Three upright posts along the left side of a sprayer cart hold spring clips for a lance, a litter picker and a spare tool, which makes 300 a year. Taking heights from the ground and widths from the centreline, each post stands on a shelf at 151 mm, is tied to the frame by a 15 mm high stay centred at 250 mm, and carries a 60 mm square clip plate whose back lies at 287 mm out and whose top edge is at 895 mm. The water tank's side is at 268.5 mm, and pulling a tool from its clip puts 100 N outward on the post at 884 mm.

Only 18.5 mm lies between tank and clip plate, so the post has to be flat. A 30 x 15 x 1.5 mm tube leaves 3.5 mm to the tank and gives the clip plate a 30 mm wide face to be welded to.

The pull acts 626 mm above the top of the stay: 63 Nm on a section modulus of about 570 mm³, or roughly 110 MPa. S355 takes that easily. Stiffness is the weaker side, since the top gives by about 10 mm under 100 N. For a tool clip I accept this; pushed inward, the post simply leans on the tank.

The post is a plain sawn length of 744 mm, from the shelf to the clip plate's top edge, without holes. It is welded at the shelf, the stay and the clip plate, then powder coated with the frame.

The model, in CadQuery:

```python
"""Tool post. It stands on z = 0, the shelf's top at 151 mm; the origin is the middle of the tube, 279.5 mm out from the centreline, with x forward and y outward."""

import cadquery as cq

PLATE_T = 3
FLOOR_Z = 108
RAIL_H = 40
TUBE_R = 3
TOOL_POST = (30, 15)
TOOL_WALL = 1.5
TOOL_TOP = 895
TOOL_SHELF_TOP = FLOOR_Z + RAIL_H + PLATE_T


def box_tube(w, h, wall, length):
    outer = cq.Workplane("XY").rect(w, h).extrude(length).edges("|Z").fillet(TUBE_R)
    bore = (
        cq.Workplane("XY")
        .rect(w - 2 * wall, h - 2 * wall)
        .extrude(length)
        .edges("|Z")
        .fillet(TUBE_R - wall)
    )
    return outer.cut(bore)


result = box_tube(*TOOL_POST, TOOL_WALL, TOOL_TOP - TOOL_SHELF_TOP)
```
